A subframe with the wheel suspension hangs below each end of a car's main rails. Eight of these parts bridge the height between rail and subframe, four at each end: 40 a year.

Heights are from the ground, on the part's own upright axis.
- Above: the flat underside of an aluminium rail, 60 wide, at z 440. This joint is permanent.
- Below: the subframe's top face at z 235. Directly under the axis it has a welded sleeve, 35 outside and 15 bore, through its 60 mm height.
- The subframe must come off downward. Its bolt is an M14 x 90, put in from below.
- Load: 4 kN sideways in any direction, acting at z 205, from full-grip braking.
- Open to road spray.

Side load acts in any direction, so I choose a solid round bar: 50 mm in 6061-T6, sawn to 205 and welded to the rail. Aluminium is needed for that weld.

Bending is worst at the top: 4 kN x 235 mm = 0.94 kN m, over a section of 12.3 cm³, gives 77 MPa. I allow 115 MPa beside the weld. The 60 mm rail leaves a 5 mm ledge on each side of the bar for the bead, so a thicker bar would crowd it.

A fillet alone would be too weak. Round a square end, a 5 mm fillet has a throat of 3.5 mm; that ring, 50 inside and 57 outside, has only 7.4 cm³ and would take 127 MPa, 12 over what I allow. So the bar's top edge has a bevel of 8 mm x 45° all round, filled with weld under the fillet: the filled ring alone, 34 inside and 50 outside, has 9.65 cm³ and takes 97 MPa.

The lower face covers the 35 mm sleeve all round, and the bolt clamps metal on metal. An M14 thread runs up from that face in a hole 40 deep. The bolt reaches 30 mm into it, about twice its diameter, which suits aluminium, and 10 mm stays free beyond its tip.

The model, in CadQuery:

```python
"""Post. Z runs up from its lower face, which lies 235 above the ground."""

import cadquery as cq

FLOOR_Z = 335
SILL_H = 100
FRAME_Z = FLOOR_Z - SILL_H
RAIL = (60, 120, 6)
RAIL_Z = 500
POST_D = 50
POST_BEVEL = 8  # round the top edge, filled with weld


def make_post():
    return (
        cq.Workplane("XY")
        .circle(POST_D / 2)
        .extrude(RAIL_Z - RAIL[1] / 2 - FRAME_Z)
        .faces(">Z")
        .edges()
        .chamfer(POST_BEVEL)
        .faces("<Z")
        .workplane()
        .hole(14, 40)
    )


result = make_post()
```
